We need the piece that joins a drone's motor to its arm tube and shelters the motor's electronic drive. The datum is where the rotor axis crosses the axis of the 35 mm tube, with x outward and z up. The motor's flat base sits at z = 37 on four M4 screws on a 44 mm circle, and its three leads come down at x = −25.5 through a 10.5 mm bush. The potted drive, 48 × 40 × 12 mm, spans x = −12 to 36 and takes two M3 screws at x = 4 and 31. A strap below the tube, from x = −47.5 to 41.5, pulls up with six M3 screws at x = −33, 0 and 33, y = ±24; its flanges end at z = 20.7 and leave a mouth 20 mm wide over the tube. Beyond the strap, thin glued lids close the piece from below. The tube ends at x = 41.5, with a notch in its top 4.2 mm wide and 3.5 deep. A liner, 31.8 mm outside, is bonded in that end and runs on under the notch. Thrust reaches 120 N and torque 4.5 N m, and about 60 W of motor heat passes through in hover. Spray is constant. Yearly need: 4,000.

Heat, thrust and shelter all point to a metal tray turned upside down. I die-cast it in A380 and have it painted against the spray: 121 × 55 mm, with 2 mm side walls and a 3.5 mm roof that takes the motor's heat.

The drive is screwed flat against the roof's underside. Two of the motor's screws lie above it, so all four are countersunk from below. The tray is longer than the drive on the inboard side, which leaves room for the motor leads to turn and plug in.

Two cross ribs carry cradles shaped to the tube's 35 mm, a long one inboard and a short one at the tube's end. The long one is cored so that it doesn't become a thick lump in the casting. A tooth 4 mm wide drops into the tube's notch and keeps the motor from rolling round the tube.

Six posts are drilled and tapped M3, 9 mm deep, after casting. The outer walls have 1° of draft.

The model, in build123d:

```python
"""Drive housing. An upturned tray: the motor is screwed on top, and its potted drive beneath."""

import math
from build123d import *

DRAFT = 1
PITCH = {2.5: 0.45, 3: 0.5, 4: 0.7, 5: 0.8, 6: 1, 10: 1}
TUBE_D, TUBE_BORE = 35, 32
TUBE_END = 41.5
CLAMP_START = -47.5
CRADLE_LONG, CRADLE_SHORT, CRADLE_HALF, CRADLE_FOOT, CRADLE_WALL = 14, 5.6, 9, 15, 2.8
LINER_D = TUBE_BORE - 0.2
POD_HALF, POD_SCREW_Y, POD_SCREW_XS = 27.5, 24, (-33, 0, 33)
HOUSING_X, HOUSING_Z, HOUSING_CEILING = (-68.5, 52.5), (21, 37), 33.5
PHASE_HOLE_X = -25.5
PHASE_HOLE_D = 10.5
POD_KEY = 4  # a tooth of the housing in a notch of the tube's end keys the motor to its tube
DRIVE_SCREWS = [(4, 0), (31, 0)]
MOTOR_SCREWS = [(22 * math.cos(a), 22 * math.sin(a)) for a in map(math.radians, (45, 135, 225, 315))]


def at_z(z):
    return Plane.XY.offset(z)


def outline(plane, points, radius=0):
    """A polygon with rounded corners; a point's third figure is its own radius."""
    with BuildSketch(plane) as sketch:
        with BuildLine():
            Polyline(*[p[:2] for p in points], close=True)
        make_face()
        for p in points:
            if r := p[2] if len(p) > 2 else radius:
                fillet(sketch.vertices().sort_by_distance(p[:2])[0], r)
    face = sketch.sketch.face()
    return face if face.normal_at().dot(plane.z_dir) > 0 else -face


def pad(plane, x0, x1, y0, y1, radius=0):
    return outline(plane, [(x0, y0), (x1, y0), (x1, y1), (x0, y1)], radius)


def drafted(face, length, draft):
    """A face extruded along its normal, its sides drawn in by the draft."""
    way = face.normal_at() * math.copysign(1, length)
    straight = Solid.extrude(face, way * abs(length))
    sides = [side for side in straight.faces() if abs(side.normal_at().dot(way)) < 0.5]
    return straight.draft(sides, Plane(face.center(), z_dir=way), draft)


def domed(solid, way, radius):
    """A solid with the edges of its furthest face along a way rounded; a radius of 0 leaves them."""
    return solid.fillet(radius, solid.faces().sort_by(Axis((0, 0, 0), way))[-1].edges()) if radius else solid


def cone(d, at, way, length, draft=0):
    """A round boss from a point along a way; with draft it narrows as it goes."""
    plane, end = Plane(at, z_dir=way), d / 2 - length * math.tan(math.radians(draft))
    return Solid.make_cone(d / 2, end, length, plane) if draft else Solid.make_cylinder(d / 2, length, plane)


def peg(d, at, way, length, draft=0, mode=Mode.ADD):
    add(cone(d, at, way, length, draft), mode=mode)


def hole(d, at, way, length, draft=0):
    peg(d, at, way, length, draft, Mode.SUBTRACT)


def tapped(d, at, way, depth):
    """A blind tapped hole; the tap drill goes two pitches further."""
    hole(d, at, way, depth)
    hole(round(d - PITCH[d], 2), at, way, depth + 2 * PITCH[d])


UP = (0, 0, 1)
PLUS_X = (1, 0, 0)


def drive_room():
    with BuildPart() as part:
        extrude(pad(at_z(HOUSING_Z[0]), HOUSING_X[0] + 2, HOUSING_X[1] - 2, -POD_HALF + 2, POD_HALF - 2, 1.5), HOUSING_CEILING - HOUSING_Z[0], taper=2)
        fillet(part.edges().group_by(Axis.Z)[-1], 0.8)
    return part.part


cast = False

low, high = HOUSING_Z
inboard, outboard = CLAMP_START + 1.2, TUBE_END + 0.5 - CRADLE_SHORT
screws = [(x, y) for x in POD_SCREW_XS for y in (-POD_SCREW_Y, POD_SCREW_Y)]
with BuildPart() as part:
    extrude(pad(at_z(low), *HOUSING_X, -POD_HALF, POD_HALF, 1.5), high - low, taper=DRAFT)
    add(drive_room(), mode=Mode.SUBTRACT)
    # Two cross ribs, each with a cradle for the tube
    for x in (CLAMP_START + 3, TUBE_END - 2):
        extrude(pad(at_z(HOUSING_CEILING), x - 1.8, x + 1.8, -POD_HALF + 1, POD_HALF - 1), low - HOUSING_CEILING, taper=2)
    for x, long in ((inboard, CRADLE_LONG), (outboard, CRADLE_SHORT)):
        extrude(pad(at_z(HOUSING_CEILING), x, x + long, -CRADLE_HALF, CRADLE_HALF), CRADLE_FOOT - HOUSING_CEILING, taper=2)
    core = pad(at_z(CRADLE_FOOT), inboard + CRADLE_WALL, inboard + CRADLE_LONG - CRADLE_WALL, CRADLE_WALL - CRADLE_HALF, CRADLE_HALF - CRADLE_WALL, 2)
    add(domed(drafted(core, HOUSING_CEILING - CRADLE_FOOT, 2.5), UP, 0.8), mode=Mode.SUBTRACT)
    hole(TUBE_D, (HOUSING_X[0], 0, 0), PLUS_X, 130)
    extrude(pad(at_z(18), TUBE_END - 3.1, TUBE_END - 0.9, -POD_KEY / 2, POD_KEY / 2), LINER_D / 2 + 0.2 - 18, taper=2)
    with Locations(*screws):
        peg(6, (0, 0, low), UP, HOUSING_CEILING - low, -DRAFT)
    hole(PHASE_HOLE_D + 0.3, (PHASE_HOLE_X, 0, HOUSING_CEILING), UP, 4, 2)
    with Locations(*MOTOR_SCREWS):
        hole(4.5, (0, 0, HOUSING_CEILING), UP, 4)
        peg(9, (0, 0, HOUSING_CEILING), UP, 2.3, 45, Mode.SUBTRACT)
    if not cast:
        for x, y in screws:
            tapped(3, (x, y, low), UP, 9)
        with Locations(*DRIVE_SCREWS):
            hole(3, (0, 0, HOUSING_CEILING), UP, 4)

result = part.part
```
